This bracket anchors one rotor arm of a drone between two horizontal frame plates. Radii are from the aircraft's centre, along the arm.

- The plates' facing sides are 35 mm apart. A 1.5 mm ear of a neighbouring part lies between the bracket and each plate.
- M4 screws come through both plates at radius 103, 14 mm either side of the arm's axis. Nobody can hold a nut inside.
- Two upright plates, 1.5 mm thick and 43 mm apart over their outsides, come in from the arm and are welded to the bracket. They are 28.8 mm high and end at radius 95.6.
- Two power leads of 3.4 mm and one signal lead of 2 mm, in a sleeve, pass through to the arm.
- Load: 49 N upward at radius 600.
- 900 a year.

Subtracting the two ears from 35 mm leaves 32 mm, so the bracket is a channel 32 mm high and 50 mm wide, open toward the arm. The rotor's 49 N at 497 mm from the screws makes 24 N m. Over 32 mm that is about 760 N at each flange, or 380 N per screw.

I laser-cut it from 1.5 mm 5052-H32, which takes a 1.5 mm inside bend and can be welded. The web stands at radius 94 and the flanges reach to 110. The welded plates fit between them.

Each flange has two 5.4 mm holes for self-clinching M4 nuts, pressed in from inside, so both plates are screwed on from outside. The nuts' heads are 7.9 mm across and stay 2 mm clear of the upright plates. A 22 x 16 mm window with 6 mm corners lets the sleeved leads through the web without a sharp corner.

CAD program (build123d, mm):

```python
"""Spar foot. A channel, its web on z = 0, which is radius 94; z runs outward along the arm and y up. The arm's sleeved leads pass through the window."""

from build123d import *

ROUTED_R = 3  # half the radius of the window's corners
SHEET_T, SHEET_BEND_R = 2.5, 2.5
CLINCH_HOLE = 5.4
FRAME_T = 1.5
FRAME_H = 35
FOOT_R, FOOT_END, FOOT_W, FOOT_H, FOOT_WINDOW = 94, 110, 50, FRAME_H - 2 * FRAME_T, (22, 16)
FOOT_NUT_R = 103
FOOT_NUT_Y = 14
LOW = (Align.CENTER, Align.CENTER, Align.MIN)


def channel(width, height, thickness=SHEET_T, radius=SHEET_BEND_R):
    """A sheet bent to a U along x, its outer floor on z = 0."""
    with BuildPart() as bent:
        with BuildSketch(Plane.YZ):
            RectangleRounded(width, 2 * height, radius + thickness, align=(Align.CENTER, Align.MIN))
            with Locations((0, thickness)):
                RectangleRounded(width - 2 * thickness, 3 * height, radius, align=(Align.CENTER, Align.MIN), mode=Mode.SUBTRACT)
        extrude(amount=width, both=True)
    return bent.part


bent = channel(FOOT_H, FOOT_END - FOOT_R, FRAME_T, FRAME_T)
with BuildPart() as foot:
    add(bent)
    Box(FOOT_W, FOOT_H, FOOT_END - FOOT_R, align=LOW, mode=Mode.INTERSECT)
    with BuildSketch():
        RectangleRounded(*FOOT_WINDOW, 2 * ROUTED_R)
    extrude(amount=FRAME_T, mode=Mode.SUBTRACT)
    with Locations(*[(x, 0, FOOT_NUT_R - FOOT_R) for x in (-FOOT_NUT_Y, FOOT_NUT_Y)]):
        Cylinder(CLINCH_HOLE / 2, 2 * FOOT_H, rotation=(90, 0, 0), mode=Mode.SUBTRACT)

result = foot.part
```
